- The core of a robot's fixed upper arm. It carries a loaded tray frame from the shoulder.
- Datum: the point where the forearm's axis crosses this piece's axis, seen from the side. y runs up along this piece, which leans back 20 degrees; z points outward from the robot. In mm.
- Forearm: a 25 square steel tube, welded to the inner side at y 0, pointing forward.
- Shoulder: a 25 square steel stub, welded square to the inner side at y 260.
- Both tubes end or lie against the plane z −12.5.
- Plastic covers: clamped from outside by two 3.5 mm screws along z, at y 108 and 200. Each runs in a metal sleeve 7 across and 23 long, which keeps the clamping force off the core's walls.
- Load: 62 N straight down, 275 ahead of the crossing.
- 6,000 a year.

The bending moment is greatest at the shoulder stub, which lies 89 mm behind the crossing: 62 N × 0.364 m = 23 N m. A 25 × 25 × 2 mm square tube has a section modulus of about 1.2 cm³, so the stress is 19 MPa. It is the same section as its neighbours and gives them a flat face to weld to.

Mild steel tube is sawn square to 296 mm and drilled in a jig. The ends run to y −14 and 282, which leaves 9.5 mm of tube beyond the stub for the weld.

Each screw has two different holes. The outer wall has 7.2 mm, so that the 7 mm sleeve slides in. The inner wall has only 4.5 mm, so the sleeve stands on it: 25 less one 2 mm wall is the sleeve's 23 mm. All four holes lie on the middle of the side walls, where the tray's load causes little bending stress. The tube is powder coated after welding, with the two 7.2 mm holes plugged: a coat of 0.06 to 0.1 mm would narrow them by 0.12 to 0.2 mm, and the sleeves, which go in afterwards, have only 0.2 mm of play.

The part in build123d (millimetres):

```python
"""Upper arm tube."""

import math
from build123d import *

def post(at, way, d, length, draft=0.0):
    """A round post or hole from a point along a direction. With draft it widens on the way."""
    plane = Plane(at, z_dir=way)
    return Solid.make_cone(d / 2, d / 2 + length * math.tan(math.radians(draft)), length, plane) if draft else Solid.make_cylinder(d / 2, length, plane)


M4_CLEAR = 4.5
UP = (0, 0, 1)
DOWN = (0, 0, -1)
BACK = (0, 1, 0)
ARM_TUBE = 25
STUB_ALONG = 260
UPPER_SCREWS = (108, 200)
UPPER_TUBE_ENDS = (-14, STUB_ALONG + 22)
SLEEVE_HOLE = 7.2
TUBE_WALL = 2
TUBE_CORNER = 3
REAR_VIEW = Plane((0, 0, 0), x_dir=(-1, 0, 0), z_dir=BACK)


def square_tube(at, side, length):
    with BuildPart() as tube:
        with BuildSketch(at):
            RectangleRounded(side, side, TUBE_CORNER)
            RectangleRounded(side - 2 * TUBE_WALL, side - 2 * TUBE_WALL, TUBE_CORNER - TUBE_WALL, mode=Mode.SUBTRACT)
        extrude(amount=length)
    return tube.part


ends = UPPER_TUBE_ENDS
screws = UPPER_SCREWS

with BuildPart() as tube:
    add(square_tube(REAR_VIEW.offset(ends[0]), ARM_TUBE, ends[1] - ends[0]))
    add([post((0, y, 0), way, d, ARM_TUBE / 2) for y in screws for way, d in ((UP, SLEEVE_HOLE), (DOWN, M4_CLEAR))], mode=Mode.SUBTRACT)

result = tube.part
```
